- Corner upright of a robot cell's cabinet, 750 mm from caster plate to table. One shape must serve all four corners; 240 a year.
- Heights are from its foot. At 20 and 730, a 40 x 40 rail meets it on each of two inner faces: one central, the other 20 mm outboard of the post's middle.
- Each rail brings an M8 button-head screw in its end (head 14 x 4.4), tightened with a 5 mm key after the rail is in place.
- Below: a caster plate with two M8 screws 40 apart, entering 10 mm.
- Above: the table rests on it.
- Outer faces: cover sheets with M5 screws at 20, 375 and 730. Inner faces: a gusset's M8 screw at 686.
- Load: 1.4 kN, when the loaded cell rocks on two feet.
- Dry workshop; users will attach more later.

Rails, sheets, gussets and later additions all want a fixing on some face, so I use slotted 80 x 40 profile in 6063-T6. It only needs sawing, drilling and tapping.

- The slots are 8.2 wide at the lips and 20.4 behind them, so a rail's 14 mm screw head slides in and pulls against the lips.
- A 7 mm hole lets the key reach each head. At both heights one hole runs through the 80 and two through the 40, which covers every corner with one drilling pattern.
- The profile's two cores lie 40 apart, exactly where the caster plate's screws come. They are tapped M8, 14 deep, for 10 of screw.
- The top is left untapped, since the table only rests there.

The section has about 1,270 mm², so a centred 1.4 kN gives about 1 MPa. If it acts at the post's edge, 20 off centre, bending brings this to about 4. Fixings set the size, not strength.

The model, in CadQuery:

```python
"""Cabinet post."""

import cadquery as cq

PROFILE, PROFILE_R, CORE_D = 40, 4, 6.8  # slotted profile, series 40, slot 8
SLOT_W, SLOT_LIP, SLOT_ROOM, SLOT_WING, SLOT_FLOOR_W, SLOT_DEPTH = 8.2, 4.5, 20.4, 7.7, 10, 12.7
CORNER_VOID, CORNER_VOID_AT, WEB = 5, 15, 2.5
SHORT_TAP = 14
KEY_HOLE = 7
HALF = PROFILE / 2
FRAME_H = 750


def slot_points():
    """One slot of the profile, in the face y = HALF, from +x to -x."""
    half = [(SLOT_W / 2, HALF), (SLOT_W / 2, HALF - SLOT_LIP), (SLOT_ROOM / 2, HALF - SLOT_LIP), (SLOT_ROOM / 2, HALF - SLOT_WING), (SLOT_FLOOR_W / 2, HALF - SLOT_DEPTH)]
    return half + [(-x, y) for x, y in reversed(half)]


def profile_cores(cells):
    return [((k - (cells - 1) / 2) * PROFILE, 0) for k in range(cells)]


def profile_bar(cells, length):
    """Slotted profile, 80 x 40."""
    end = (cells - 1) * HALF
    bar = cq.Workplane("XY").rect(cells * PROFILE, PROFILE).extrude(length).edges("|Z").fillet(PROFILE_R)

    slot = cq.Workplane("XY").polyline(slot_points()).close().extrude(length)
    slots = [(x, turn) for x, _ in profile_cores(cells) for turn in (0, 180)] + [(-end, 90), (end, -90)]
    for x, turn in slots:
        bar = bar.cut(slot.rotate((0, 0, 0), (0, 0, 1), turn).translate((x, 0, 0)))

    bar = bar.cut(cq.Workplane("XY").pushPoints(profile_cores(cells)).circle(CORE_D / 2).extrude(length))
    corner_voids = (
        cq.Workplane("XY")
        .rarray(2 * (end + CORNER_VOID_AT), 2 * CORNER_VOID_AT, 2, 2)
        .rect(CORNER_VOID, CORNER_VOID)
        .extrude(length)
        .edges("|Z")
        .fillet(1)
    )
    bar = bar.cut(corner_voids)

    quarter = [(SLOT_DEPTH, SLOT_FLOOR_W / 2), (SLOT_WING - 0.5, SLOT_ROOM / 2 + 0.5), (SLOT_WING - 0.5, HALF - WEB)]
    half = [(x, -y) for x, y in reversed(quarter)] + quarter
    middle_void = cq.Workplane("XY").polyline(half + [(-x, -y) for x, y in half]).close().extrude(length)
    return bar.cut(middle_void)


length = FRAME_H
cells = 2
heights = (HALF, FRAME_H - HALF)

taps = cq.Workplane("XY").pushPoints(profile_cores(cells)).circle(8 / 2).extrude(SHORT_TAP)
across = (
    cq.Workplane("XZ")
    .pushPoints([(x, z) for z in heights for x, _ in profile_cores(cells)])
    .circle(KEY_HOLE / 2)
    .extrude(HALF, both=True)
)
along = (
    cq.Workplane("YZ")
    .pushPoints([(0, z) for z in heights])
    .circle(KEY_HOLE / 2)
    .extrude(cells * HALF, both=True)
)

result = profile_bar(cells, length).cut(taps).cut(across).cut(along)
```
